A pool cleaner has a brush across its nose. This part closes the rounded nose above the brush and at its ends. Dimensions are from the front wheels' axis and the centre plane.

- Continue the chassis' outer surface, a cylinder of 55 mm radius about the axis and 302 mm wide. The chassis ends 2.8 mm ahead of the axis; forward of that, its walls reach 51.8 mm radius.
- Four chassis lugs, front faces 23.85 mm ahead, have screw slots 26.8 mm up at 40 and 105 mm either side. Screws of 3.5 mm come from behind.
- The brush axis is 24.9 mm ahead and 24.9 mm below; its fins have 36.3 mm radius and reach 124 mm either side. Its hubs, 16 mm thick, reach 138 mm; a cross screw in each, 130.4 mm from the centre and with a 5.5 mm head, goes in from the front. The brush must drop out downward.
- The upper cover hides the area over 31.8 mm up, within 142 mm either side and less than 36.5 mm ahead, with corners of 48 mm radius. Leave it open: the lugs' screws are put in through it.
- Tracks stand 5 mm further forward and take the bumps.
- Chlorinated water and sun.
- 200,000 a year.

The part is a thin visible skin that lives in sun and pool water, so it is injection moulded in ASA, 3 mm thick. All of it lies ahead of the wheel axis, so the curved skin draws straight toward the nose.

The brush opening rises to 13.8 mm above the axis in the middle. The fins cross this surface just below axis height, so they run clear. At the sides the opening is 133.5 mm from the centre, 9.5 mm outside the fins, and its corners are rounded. The remaining cheeks stop 39.2 mm below the axis, which leaves the brush its way out.

Four bosses run back from the inside of the skin to the chassis lugs. They are about 20 mm long, so a screw gets its full grip and ends far behind the front. At the root their walls are about 2.6 mm thick on a 3 mm skin, where 1.8 mm is the usual limit, and a flat-ended pilot hole that stopped 2 mm short of the skin would leave 4.8 mm of plastic ahead of it. Both would leave sink marks on the front. So a groove 1 mm deep and 2 mm wide runs round each root in the inside of the skin, and the pilot holes go in as deep, with floors that follow its curve. This leaves 2 mm of plastic ahead of groove and hole, and the largest ball that fits into the plastic at a root is about 3.2 mm, against 3.3 mm at a plain rib of 1.8 mm. The mould's four core pins therefore have slanted tips and are keyed against turning. The top is cut away where the upper cover stands over it.

CAD program (CadQuery, mm):

```python
"""Apron. The front wheels' axis lies at y = -155, z = 61.2; the nose points to -y, z is up, and x = 0 is the centre plane."""

import math
import cadquery as cq

WALL = 3  # skin
DRAFT = 0.7  # degrees
LEAST_DRAFT = math.degrees(math.atan(0.0095))
BIG_PILOT = 2.8
BIG_BOSS = 7.2
FRONT_R = 60
NOSE_LIFT = 1.2  # as drawn, the nose stands on the brush's unbent fins; in use its weight bends them, and the tracks lie flat
FRONT = (-155, FRONT_R + NOSE_LIFT)
BODY_X = 151
HULL_IN = 5
APRON_END_Y, APRON_EDGE_Z, CHEEK_X, CHEEK_Z = -158, 75, 133.5, 22  # the cheeks end high enough to let the brush drop out
APRON_SCREWS, APRON_SCREW_Z, APRON_LUG_Y = (-105, -40, 40, 105), 88, -179
RECESS, RECESS_D = 1, 12.2  # depth in the skin at each boss, and diameter at the lug; a groove 2 wide stays open round the root


def front_cylinder(radius):
    """Round the front wheels' axis, over the whole width."""
    return cq.Workplane("YZ", origin=(-BODY_X, *FRONT)).circle(radius).extrude(2 * BODY_X)


def screw_pins(d, end_y, taper):
    """One at each screw, of diameter d at the lug, and narrower by the taper toward end_y."""
    return (
        cq.Workplane("XZ", origin=(0, APRON_LUG_Y, 0))
        .pushPoints([(x, APRON_SCREW_Z) for x in APRON_SCREWS])
        .circle(d / 2)
        .extrude(APRON_LUG_Y - end_y, taper=taper)
    )


def apron_cutout():
    """The upper cover hides this."""
    return (
        cq.Workplane("XY")
        .box(284, 131.5, 130 - (APRON_SCREW_Z + 5), centered=(True, False, False))
        .edges("|Z")
        .fillet(48)
        .translate((0, -191.5, APRON_SCREW_Z + 5))
    )


def apron_span():
    return (
        cq.Workplane("XZ", origin=(0, APRON_END_Y, (CHEEK_Z + 130) / 2))
        .rect(2 * BODY_X, 130 - CHEEK_Z)
        .extrude(APRON_END_Y + 260, taper=LEAST_DRAFT)
    )


def brush_window():
    return (
        cq.Workplane("XZ", origin=(0, -100, 0))
        .polyline([
            (CHEEK_X, 0), (CHEEK_X, 53), (110, APRON_EDGE_Z),
            (-110, APRON_EDGE_Z), (-CHEEK_X, 53), (-CHEEK_X, 0),
        ])
        .close()
        .extrude(160)
        .edges("|Y").edges(">>Z[1]").fillet(25)
        .edges("|Y").edges(">Z").fillet(15)
    )


r = FRONT_R - HULL_IN
recess_floor = front_cylinder(r - WALL + RECESS)  # grooves and pilot holes end on this curve, against sink marks

recesses = screw_pins(RECESS_D, -215, DRAFT).intersect(recess_floor)
bosses = screw_pins(BIG_BOSS, -215, -DRAFT).intersect(front_cylinder(r - WALL / 2))
# deep holes for screws of 3.5, narrowing toward their floors
pilots = screw_pins(BIG_PILOT + 0.1, -203, LEAST_DRAFT).intersect(recess_floor)

result = (
    front_cylinder(r)
    .cut(front_cylinder(r - WALL))
    .intersect(apron_span())
    .cut(brush_window())  # the brush shows here
    .cut(apron_cutout())
    .cut(recesses)
    .union(bosses)
    .cut(pilots)
)
```
